Two pins at the root of each removable drone wing set its angle on the fuselage. Measure from the root rib's inboard face.
- Rib: nylon, 10 mm thick, with a hole reamed to 6 mm. Behind it 4 mm of depth is free.
- Fuselage side: a 6 mm plywood plate lies against the rib, with a slot 8.2 mm high and 10 mm long for each pin. There is free room behind it.
- An electrical plug beside the pins stands 8 mm out of the rib. The pins must line the wing up before that plug enters its socket.
- Up to 143 N across each pin, at the plate.
- The pin must never pull out of the rib, even if its glue fails.
- Fitted and removed every flying day, outdoors.
- 400 a year.

A stepped round pin can be turned from bar in one chucking, and at 400 a year that needs no special tool. I use stainless 303, which cuts freely and does not rust outdoors.

The head is 8 mm across and stands 12 mm out. It fills the slot's height with 0.2 mm of play and enters while the plug is still 4 mm from its socket. A 1 mm chamfer helps it in.

The shank is 5.96 mm, which leaves a glue film in the 6 mm hole. The step between the two is a shoulder that bears on the rib. Behind the rib a groove, 5 mm in diameter and 1.1 wide, takes a retaining clip, so the pin is held both ways without the glue. The tail ends 2.5 mm behind the rib.

The groove starts flush with the rib's back and has 0.4 mm to spare over the 0.7 mm clip. A groove 0.75 mm wide would spare only 0.05 mm: on a rib 0.1 mm too thick, as printed nylon easily is, the clip would not go in, and only glue would hold the pin. At 1.1 mm the clip fits ribs up to 10.4 mm thick, and 1.4 mm of tail remains behind the groove. If the glue fails in a 10 mm rib, the pin can slide 0.4 mm and no further.

The load acts about 3 mm from the shoulder: 143 × 3 = 430 N mm over 20.8 mm³ is 21 MPa in the shank.

CAD program (build123d, mm):

```python
"""Incidence pin. Its shoulder is z = 0."""

from build123d import *

ROOT_RIB = 10
PIN_D = 8
PIN_PROUD = 12
PIN_SHANK = 5.96
PIN_CLIP = (5, 11, 0.7)
PIN_GROOVE_W = 1.1  # 0.4 more than the clip, for a rib that is printed too thick
PIN_TAIL = 2.5
ON_BASE = (Align.CENTER, Align.CENTER, Align.MIN)


def rod(d, start, end, mode=Mode.ADD):
    """A round boss or hole between two points."""
    way = Vector(end) - Vector(start)
    with Locations(Plane(start, z_dir=way).location):
        return Cylinder(d / 2, way.length, align=ON_BASE, mode=mode)


with BuildPart() as pin:
    rod(PIN_D, (0, 0, -PIN_PROUD), (0, 0, 0))
    chamfer(pin.edges().group_by(Axis.Z)[0], 1)
    rod(PIN_SHANK, (0, 0, 0), (0, 0, ROOT_RIB))
    rod(PIN_CLIP[0], (0, 0, ROOT_RIB), (0, 0, ROOT_RIB + PIN_GROOVE_W))
    rod(PIN_SHANK, (0, 0, ROOT_RIB + PIN_GROOVE_W), (0, 0, ROOT_RIB + PIN_TAIL))
    chamfer(pin.edges().group_by(Axis.Z)[-1], 0.3)

result = pin.part
```
